Two a year are needed of the removable end cap that closes an underwater vehicle's dry hull at 0.39 MPa and passes all its cables. Measured inward from the hull's end face, which is 165 mm across, the opening is 160 mm wide for 12 mm and a 158 mm seal bore from 16 to 38 mm, with four holes for M4 screws through its wall at 8 mm. The cap takes ten M12 fittings, namely eight cable sockets with plugs up to 24 mm across, a depth sensor and a test plug; inside, it carries an equipment tray by two M5 screws 36 mm to either side and 8 mm below the axis, and an M4 earth tag, and it must be possible to draw it straight out against its seals.

Water presses on the 158 mm bore with 0.39 x 19,600 = 7.6 kN. A 168 mm flange passes that straight into the hull's end face, so the four M4 screws only keep the cap in place.

I turn it from 6061 bar. The floor is 14 mm thick over a 136 mm recess, which gives about 11 MPa in a plain plate and leaves ample room for the rise at the holes. The spigot is 157.85 mm with two grooves for O-rings 152 x 3.5. Its front part is 159.8 mm and lies in the wider mouth, so the screw holes stay clear of the sealing surface.

Seven sockets stand on a 110 mm circle, 48 mm apart, which leaves about 24 mm between plugs for fingers. The other three fittings sit inside the circle. One of them is the eighth socket, 39 mm below the top one; that leaves as little as 15 mm between these two plugs, so fingers take the inner plug from its sides, where there is more room.

The rim, tray and earth threads are blind, so none opens a leak path. Two blind M6 threads in the outer face take rods that pull the cap out.

The part in OpenSCAD (millimetres):

```openscad
// Front cap.

$fn = 96;

eps = 0.01;

PITCH = [[2.5, 0.45], [3, 0.5], [4, 0.7], [5, 0.8], [6, 1], [8, 1.25], [12, 1.5]];
PORT = 12;  // M12 x 1.5 for the sockets, the depth sensor and the test plug
BRACKET_FAR = 20;
SPIGOT_D = 157.85;
SPIGOT = 36;
// for O-rings 152 x 3.5
HULL_GROOVES = [18, 26];
HULL_GROOVE_D = 152.4;
HULL_GROOVE_W = 4.15;
MOUTH_DEPTH = 12;
MOUTH_SPIGOT_D = 159.8;
RIM_SCREW_AT = 8;
RIM_SCREWS = 4;
RIM_THREAD = 8.5;
CAP_D = 168;
CAP_FLANGE = 12;
CAP_FLOOR = 14;
CAP_RECESS = 136;
// two blind M6 in the outer face take the rods that draw the cap out
PULLER = 6;
PULLER_PITCH = 144;
PULLER_THREAD = 10;
CONNECTOR_CIRCLE = 110;
CONNECTOR_COUNT = 7;
CONNECTORS = [for (k = [0 : CONNECTOR_COUNT - 1])
    let (a = 360 * k / CONNECTOR_COUNT)
    CONNECTOR_CIRCLE / 2 * [sin(a), cos(a)]];
DATA_PORT = [0, 16];
DEPTH_PORT = [0, -16];
TEST_PORT = [-26, 12];

function groove(d, floor_d, z, width) =
    [[d, z], [floor_d, z], [floor_d, z + width], [d, z + width]];

// Outlines are lists of [diameter, z]
SPIGOT_OUTLINE = [
    [MOUTH_SPIGOT_D, 0],
    [MOUTH_SPIGOT_D, MOUTH_DEPTH - 0.5],
    [SPIGOT_D, MOUTH_DEPTH + 1],
    for (z = HULL_GROOVES) each groove(SPIGOT_D, HULL_GROOVE_D, z, HULL_GROOVE_W),
    [SPIGOT_D, SPIGOT - 2],
    [SPIGOT_D - 1.5, SPIGOT]
];
CAP_OUTSIDE = [
    [CAP_D - 2, -CAP_FLANGE],
    [CAP_D, 1 - CAP_FLANGE],
    [CAP_D, -0.5],
    [CAP_D - 1, 0],
    each SPIGOT_OUTLINE
];
CAP_INSIDE = [
    [0, -CAP_FLANGE],
    [0, CAP_FLOOR - CAP_FLANGE],
    [CAP_RECESS, CAP_FLOOR - CAP_FLANGE],
    [CAP_RECESS, SPIGOT - 1],
    [CAP_RECESS + 2, SPIGOT]
];
TRAY_DROP = 28;
TRAY_BRACKET_X = 36;
FLOOR_THREAD = 8.8;
EARTH_HOLE = [26, 22];
TRAY_BRACKET_HOLES = [for (side = [-1, 1]) [side * TRAY_BRACKET_X, BRACKET_FAR - TRAY_DROP]];

function reversed(list) = [for (i = [len(list) - 1 : -1 : 0]) list[i]];

// The face to revolve about z
module half_section(outside, inside) {
    polygon([for (p = [each outside, each reversed(inside)]) [p[0] / 2, p[1]]]);
}

// Places round the z axis, each with its own z pointing outward.
module radial(radius, z, count) {
    for (k = [0 : count - 1])
        rotate(360 * k / count)
            translate([radius, 0, z])
                rotate([0, 90, 0])
                    children();
}

// A blind thread is drilled two pitches deeper.
function tap_drill_depth(d, thread) = thread + 2 * lookup(d, PITCH);

// The room of a blind thread with its drilled end, from z = 0 down.
module tapped_hole(d, thread) {
    core = d - lookup(d, PITCH);
    depth = tap_drill_depth(d, thread);
    rotate_extrude()
        polygon([
            [0, -depth - core / 2 * tan(20)],
            [core / 2, -depth],
            [core / 2, -thread],
            [d / 2, -thread],
            [d / 2, eps],
            [0, eps]
        ]);
}

FRONT_PORTS = [each CONNECTORS, DATA_PORT, DEPTH_PORT, TEST_PORT];
FRONT_TAPPED = [for (p = TRAY_BRACKET_HOLES) [p, 5], [EARTH_HOLE, 4]];

difference() {
    rotate_extrude($fn = 360)
        half_section(CAP_OUTSIDE, CAP_INSIDE);

    radial(MOUTH_SPIGOT_D / 2, RIM_SCREW_AT, RIM_SCREWS)
        tapped_hole(4, RIM_THREAD);

    for (side = [-1, 1])
        translate([side * PULLER_PITCH / 2, 0, -CAP_FLANGE])
            rotate([180, 0, 0])
                tapped_hole(PULLER, PULLER_THREAD);

    for (p = FRONT_PORTS)
        translate([p[0], p[1], -CAP_FLANGE - eps])
            cylinder(d = PORT, h = CAP_FLOOR + 2 * eps);

    for (hole = FRONT_TAPPED)
        translate([hole[0][0], hole[0][1], CAP_FLOOR - CAP_FLANGE])
            tapped_hole(hole[1], FLOOR_THREAD);
}
```
